Two swivelling casters carry the nose of a robotic mower over lawn and paving. This is the running surface of one. Measure from the wheel's middle plane and axis.

- The axle stands 46 mm above the ground.
- Hub of glass-filled PP: its seat is 76.5 mm across at −21.5 and 77.5 mm across at +21.5. The hub's face and a snap-on cover continue the outline at both ends, at 81.6 mm across.
- Load: 21 N standing, 260 N in a jolt.
- The wheel turns at about 100 rpm, and swivels under load each time the mower turns, often on the spot.
- It should not cut a groove in soft turf, nor rattle on slabs.
- Sun, water and grit.
- Make 120,000 a year.

A caster that swivels on the spot scrubs its edges over the ground. I therefore make the tread barrel shaped: 92 mm across in the middle and 81.6 mm at the ends, where it runs into hub and cover. On slabs only the middle touches, so it swivels easily. On turf it sinks until more of its 43 mm width carries, and it has no sharp edge to cut a groove.

The soft layer is 7.5 mm thick in the middle, where jolts arrive, and thins to between 2 and 2.6 mm at the ends.

The material is TPE, injected over the hub. It bonds to PP in the mould, so scrubbing can't roll the tyre off, and no separate fitting is needed. The inner face follows the hub's slight cone. There is no pattern, since this wheel only rolls and never drives.

The part in CadQuery (millimetres):

```python
"""Caster tyre."""

import cadquery as cq

CASTER_R = 46
CASTER_SEAT_R = 38.5
CASTER_TREAD = 21.5

edge_r = CASTER_SEAT_R + 2.3
crown = [(44.7, -12), (CASTER_R, 0), (44.7, 12), (edge_r, CASTER_TREAD)]
tyre = (
    cq.Workplane("XZ")
    .moveTo(edge_r, -CASTER_TREAD)
    .spline(crown, includeCurrent=True)
    .lineTo(CASTER_SEAT_R + 0.25, CASTER_TREAD)
    .lineTo(CASTER_SEAT_R - 0.25, -CASTER_TREAD)
    .close()
    .revolve(360, (0, 0, 0), (0, 1, 0))
)

result = tyre
```
